A glazed door is framed by four aluminium tubes, 20 mm square outside and 16.4 mm inside, which need joining at its corners. Two tubes meet at right angles in the plane of the door, each starting 10 mm from the corner's centre. The joint must hold the frame square while the pane's silicone cures, after which the glass stiffens the door. The back face, 10 mm behind the centre, carries an adhesive foam seal 7 mm wide that turns the corner there, so it must stay whole. The outer front tip sticks out at hand and hip height when the door stands open, and nobody should be hurt by it. Make one part fit all four corners; 4,000 are needed a year.

The tubes want a tight plug and the user wants a blunt tip, while the foam needs a full flat face behind. Moulded PA6 with glass fibre gives all of these in one piece.

Two hollow spigots, 16 mm square and 22 mm long, stand on a 20 mm cube. Narrow ribs with parallel crests, 16.5 mm across, crush into the bores and hold the tubes square.

The tip is rounded by a sphere of 28.5 mm radius, centred on the cube's opposite corner, which is at the back. The tip is 34.6 mm from that centre, so about 6 mm comes off. The far corner of the back face is only 28.3 mm away, so that face stays whole for the foam. But the sphere alone would leave that corner a sharp, square point, which sticks out as far as the front tip when the door stands open. So the short edge that runs forward from it is rounded to 3 mm, and the back face's two outer edges to 1 mm. The foam still lies flat, as it curves past 11.7 mm inside where the square point would be and keeps 1.7 mm from the cube's outer sides, of which the rounding takes 1 mm.

One spigot's core runs on into the cube and ends in a matching dome, which leaves a skin of 2.5 mm behind the rounded tip instead of a thick lump.

The model, in FreeCAD:

```python
"""Door corner."""

import math

import FreeCAD as App
import Part
from FreeCAD import Vector

TUBE = 20
EDGE_R = 0.5
WALL = 1.8
BORE = TUBE - 2 * WALL
DOME_R = 28.5  # rounds the door corners' outer tips
BACK_TIP_R, BACK_EDGE_R = 3, 1  # blunt the back face's outer corner, clear of the foam
DRAFT, CORNER_WALL = 0.5, 2.5
SPIGOT, SPIGOT_L, SPIGOT_CORE = 16, 22, 13
RIB_W, RIB_PITCH, RIB_GRIP, RIB_LEAD, RIB_LEAD_ANGLE = 0.6, 8, 0.1, 4, 10  # knock-in ribs on the spigots

Z_AXIS = Vector(0, 0, 1)


def rectangle(x0, y0, x1, y1, z):
    return Part.makePolygon([
        Vector(x0, y0, z), Vector(x1, y0, z), Vector(x1, y1, z), Vector(x0, y1, z), Vector(x0, y0, z),
    ])


def tapered_box(length, width, height, z, taper):
    """Centred on the z axis, narrowing upwards from z."""
    x, y = length / 2, width / 2
    inset = height * math.tan(math.radians(taper))
    bottom = rectangle(-x, -y, x, y, z)
    top = rectangle(-x + inset, -y + inset, x - inset, y - inset, z + height)
    return Part.makeLoft([bottom, top], True, True)


def rounded_square(side, radius, z):
    c = side / 2 - radius
    arcs = [
        Part.makeCircle(radius, Vector(x, y, z), Z_AXIS, start, start + 90)
        for x, y, start in ((c, c, 0), (-c, c, 90), (-c, -c, 180), (c, -c, 270))
    ]
    edges = []
    for arc, following in zip(arcs, arcs[1:] + arcs[:1]):
        edges += [arc, Part.makeLine(arc.Vertexes[-1].Point, following.Vertexes[0].Point)]
    return Part.Wire(edges)


def drafted_plug(side, radius, z_from, z_to):
    """A rounded square bar that narrows from z_from to z_to."""
    inset = abs(z_to - z_from) * math.tan(math.radians(DRAFT))
    return Part.makeLoft([
        rounded_square(side, radius, z_from),
        rounded_square(side - 2 * inset, radius - inset, z_to),
    ], True, True)


def spigot():
    """Stands on a corner block's +z face. The parallel crests of its ribs grip the tube's bore and hold the tube square."""
    grip = BORE + RIB_GRIP
    straight = SPIGOT_L - RIB_LEAD
    crests = Part.makeBox(grip, grip, straight, Vector(-grip / 2, -grip / 2, TUBE / 2))
    crests = crests.fuse(tapered_box(grip, grip, RIB_LEAD, TUBE / 2 + straight, RIB_LEAD_ANGLE))

    rib = tapered_box(RIB_W, TUBE, SPIGOT_L, TUBE / 2, DRAFT)
    ribs = []
    for turn in (0, 90):
        for x in (-RIB_PITCH / 2, RIB_PITCH / 2):
            ribs.append(rib.translated(Vector(x, 0, 0)).rotated(Vector(), Z_AXIS, turn))
    ribs = ribs[0].multiFuse(ribs[1:]).common(crests)

    plug = drafted_plug(SPIGOT, 2, TUBE / 2, TUBE / 2 + SPIGOT_L)
    return plug.fuse(ribs).removeSplitter()


def spigot_core(into_block):
    floor = TUBE / 2 - into_block
    core = drafted_plug(SPIGOT_CORE, 1, TUBE / 2 + SPIGOT_L, floor)
    return core.makeFillet(EDGE_R, [e for e in core.Edges if e.CenterOfMass.z < floor + 0.01])


def corner_block():
    """The cube of a corner, with draft on the faces that carry no spigot, and with the back face's outer corner rounded."""
    h = TUBE / 2
    inset = TUBE * math.tan(math.radians(DRAFT))
    bottom = rectangle(-h + inset, -h + inset, h, h - inset, -h)
    top = rectangle(-h, -h, h, h, h)
    block = Part.makeLoft([bottom, top], True, True)
    # first the short edge that runs forward, then the back face's outer edges and the arc between them
    block = block.makeFillet(BACK_TIP_R, [
        e for e in block.Edges if max(e.CenterOfMass.x, e.CenterOfMass.z) < -h / 2
    ])
    return block.makeFillet(BACK_EDGE_R, [
        e for e in block.Edges
        if e.CenterOfMass.y > h - 1 and max(e.CenterOfMass.x, e.CenterOfMass.z) < h / 2
    ])


def to_x(shape):
    return shape.rotated(Vector(), Vector(0, 1, 0), 90)


dome_centre = Vector(TUBE / 2, TUBE / 2, TUBE / 2)

# the dome rounds the hollow only inside the block, not in the spigot
outer_tip = Part.makeBox(TUBE, TUBE, TUBE, Vector(-TUBE / 2, -TUBE / 2, -TUBE / 2))
outer_tip = outer_tip.cut(Part.makeSphere(DOME_R - CORNER_WALL, dome_centre))
hollow = spigot_core(TUBE - CORNER_WALL).cut(outer_tip)

corner = corner_block().common(Part.makeSphere(DOME_R, dome_centre))
corner = corner.multiFuse([spigot(), to_x(spigot())]).removeSplitter()
corner = corner.cut(hollow)
corner = corner.cut(to_x(spigot_core(CORNER_WALL / 2)))

result = corner
Part.show(result)
```
